We need 40,000 non-return valves a year for the floor of a pool robot's flooded hull. Each shuts two windows from below while the pump holds up to 2 kPa of suction in the hull, and lets the water fall out when the robot is lifted. The datum is a line across the floor with two 4 mm holes, 12 mm either side of its middle. The windows start 5 mm behind that line, and are 29 mm long and 16 mm wide, with a 2.6 mm bar between them. The floor is 3 mm thick and flat for 38 mm behind the line, 8 mm ahead of it and 22 mm to either side. Just 12 mm below it lies the pool's floor, with sand and leaves.

With only 12 mm under the hull, the valve must be flat and must not mind being brushed by debris. A sheet of EPDM does that: it is 42 mm square and 1.6 mm thick, with rounded corners, and leaves 10.4 mm below it.

Suction lifts it against the floor. It laps the windows by 3 mm at the free end and 3.7 mm at the sides, and the bar supports it in the middle. Each window then leaves a 16 mm span, on which 2 kPa makes about 0.15 MPa, little for rubber. When the robot is lifted, the water's weight bends the sheet down behind its plugs, and both windows open together.

Two barbed plugs are moulded on and pulled through the holes, so there are no screws to rust and a torn flap is replaced by hand. Without a tail there would be nothing to pull: a plug's tip goes only 1.3 mm into the 3 mm floor before its cone fills the hole, and a soft stem pushed from below tends to swell and jam. So each tip runs on into a tail 2.8 mm thick and 12 mm long, which comes out 10 mm inside the hull to be gripped, and can be cut off afterwards. It is pressed in one piece; the plugs are soft enough to strip out of the mould.

The part in CadQuery (millimetres):

```python
"""Floor flap."""

import cadquery as cq

WALL = 3.0
FLOOR_FLAP = (42.0, 42.0, 1.6)
FLOOR_PLUGS = (-12, 12)
PLUG_TAIL = 12.0  # comes out inside the hull before the barb enters its hole


def turned(points):
    """An (r, z) outline revolved about z."""
    return cq.Workplane("XZ").polyline(points).close().revolve(360, (0, 0, 0), (0, 1, 0))


def rubber_plug(x, y, z, grip):
    """A stem with a barbed head, pulled by its tail through a 4 mm hole in a wall that is grip thick."""
    return turned([
        (0, -0.5),
        (2, -0.5),
        (2, grip),
        (2.7, grip),
        (2.7, grip + 0.6),
        (1.4, grip + 3.5),
        (1.4, grip + 3.5 + PLUG_TAIL),
        (0, grip + 3.5 + PLUG_TAIL),
    ]).translate((x, y, z))


def make_floor_flap():
    """Lies under two windows in the floor and empties the hull as the robot is lifted. z = 0 is the floor, x = 0 the line of the plugs."""
    flap = (
        cq.Workplane("XY")
        .center(5 - FLOOR_FLAP[0] / 2, 0)
        .rect(*FLOOR_FLAP[:2])
        .extrude(-FLOOR_FLAP[2])
        .edges("|Z")
        .fillet(3)
    )
    for y in FLOOR_PLUGS:
        flap = flap.union(rubber_plug(0, y, 0, WALL + 0.1))
    return flap


result = make_floor_flap()
```
